Wanted: the right-hand propeller of a twin-motor toy floatplane weighing about 50 g. It pushes from behind its motor, and it turns clockwise seen from behind.

- Motor shaft: 1 mm diameter, plain, standing 5 mm out of the can; no tool but a press for fitting.
- Keep at least 1 mm off the can's face.
- Nearest foam beside the blades: 29.6 mm from the shaft's axis.
- Duty: 0.25 N of thrust at the start; 1 mN·m at 35,000 rpm in flight, at 7 to 8 m/s. Unloaded, the motor reaches 48,000 rpm; stalled, it gives 3.6 mN·m.
- Thrust acts toward the motor.
- It gets wet, and it hits grass and fingers.
- 50,000 a year.

Polypropylene bends where a stiffer plastic would snap, and it takes up no water, so the grip on the shaft stays the same when wet. The part is injection moulded.

Two blades, 55 mm across, leave about 2 mm to the foam. The 22 mm pitch advances 12.8 m/s at 35,000 rpm, well above flying speed. Near the hub the blade angle is held at 26°. The chord is widest, 6.6 mm, at half radius. One blade weighs about 0.12 g, centred 14 mm out, and pulls 23 N at running speed. On about 3.2 mm² at the root that is 7 MPa, and 13 MPa at 48,000 rpm, plus a few MPa of bending, against some 30 MPa for the plastic.

The hub is 4 mm across and sits 1.1 mm off the can. Three flats in its bore, on a 0.94 mm circle, grip the shaft. I expect them to hold 25 N, which at 0.5 mm radius is 12 mN·m, over three times the stall torque; this is to be tested. The bore is blind, so thrust seats it on the shaft's end.

The model, in CadQuery:

```python
"""Starboard propeller. The shaft's axis is z, which points aft; the blades are centred on z = 0, and the can's face lies at z = -6.3."""

import math
import cadquery as cq

SHAFT_D = 1
SHAFT_OUT = 5
PROP_D, PROP_PITCH, ROOT_ANGLE = 55, 22, 26
BLADE = [(1.2, 2.4, 0.5), (4, 4.8, 0.5), (8, 6, 0.45), (13, 6.6, 0.4), (18, 6.2, 0.3), (23, 5.2, 0.2), (26.8, 3.9, 0.1), (PROP_D / 2, 3, 0.05)]
BLADE_EDGE = 0.35
HUB_D, HUB_FRONT, HUB_BACK = 4, 5.2, 2
HUB_GAP = 1.1  # between can and hub
SHAFT_PRESS, BORE_RELIEF = 0.06, 0.15
HAND = {"port": -1, "starboard": 1}  # the upper blades turn outward


def even(rows, count):
    """Rows at even steps, on curves through the given ones that never overshoot."""
    steps = [math.hypot(b[0] - a[0], max(abs(v - u) for u, v in zip(a[1:], b[1:]))) for a, b in zip(rows, rows[1:])]
    rates = [[(v - u) / h for u, v in zip(a, b)] for a, b, h in zip(rows, rows[1:], steps)]
    slopes = [rates[0], *([2 * p * q / (p + q) if p * q > 0 else 0 for p, q in zip(a, b)] for a, b in zip(rates, rates[1:])), rates[-1]]
    out = []
    for i in range(count):
        s, k = i * sum(steps) / (count - 1), 0
        while k < len(steps) - 1 and s > steps[k]:
            s, k = s - steps[k], k + 1
        t, h = s / steps[k], steps[k]
        out.append([(1 + 2 * t) * (1 - t) ** 2 * a + t * (1 - t) ** 2 * h * p + t * t * (3 - 2 * t) * b + t * t * (t - 1) * h * q
                    for a, b, p, q in zip(rows[k], rows[k + 1], slopes[k], slopes[k + 1])])
    return out


def foil(place, lead, trail, edge, above, below, spans):
    """An aerofoil along y of the place: a plate with round edges, cambered above and below."""

    def point(k):
        t = (k / spans + 1.5) % 2
        way, camber, t = (1, above, t) if t < 1 else (-1, below, 2 - t)
        s = (1 - math.cos(math.pi * t - 0.25 * math.sin(2 * math.pi * t))) / 2
        high = edge * math.tanh(math.sqrt(2 * abs(trail - lead) / edge * s * (1 - s))) + camber * 2.6 * math.sqrt(s) * (1 - s)
        return cq.Vector((place * cq.Location((0, lead + s * (trail - lead), way * high))).toTuple()[0])

    spline = cq.Edge.makeSpline([point(k) for k in range(2 * spans)], periodic=True, parameters=list(range(2 * spans + 1)))
    return cq.Wire.assembleEdges([spline])


def blade_angle(r):
    return min(math.degrees(math.atan(PROP_PITCH / (2 * math.pi * r))), ROOT_ANGLE)


hand = HAND["starboard"]

blade = cq.Workplane(obj=cq.Solid.makeLoft([
    foil(cq.Location((r, 0, 0), (hand * blade_angle(r), 0, 0)), *((-chord / 2, chord / 2)[::hand]), BLADE_EDGE, 0, camber, 10)
    for r, chord, camber in even(BLADE, 16)
]))

bore = (SHAFT_D + BORE_RELIEF) / 2
hub = (
    cq.Workplane("XZ")
    .polyline([(0, -HUB_FRONT), (HUB_D / 2 - 0.1, -HUB_FRONT), (HUB_D / 2, 0), (HUB_D / 2 - 0.1, HUB_BACK - 0.6), (HUB_D / 2 - 0.7, HUB_BACK), (0, HUB_BACK)])
    .close()
    .revolve(360, (0, 0, 0), (0, 1, 0))
)
front = cq.Workplane("XY", origin=(0, 0, -HUB_FRONT))
socket = front.circle(bore).extrude(SHAFT_OUT - HUB_GAP).intersect(
    front.polygon(3, (SHAFT_D - SHAFT_PRESS) / math.cos(math.pi / 3)).extrude(SHAFT_OUT - HUB_GAP)
)
lead_in = cq.Workplane(obj=cq.Solid.makeCone(bore + 0.2, bore - 0.2, 0.4, cq.Vector(0, 0, -HUB_FRONT), cq.Vector(0, 0, 1)))

result = (
    hub.cut(socket)
    .cut(lead_in)
    .union(blade)
    .union(blade.rotate((0, 0, 0), (0, 0, 1), 180))
)
```
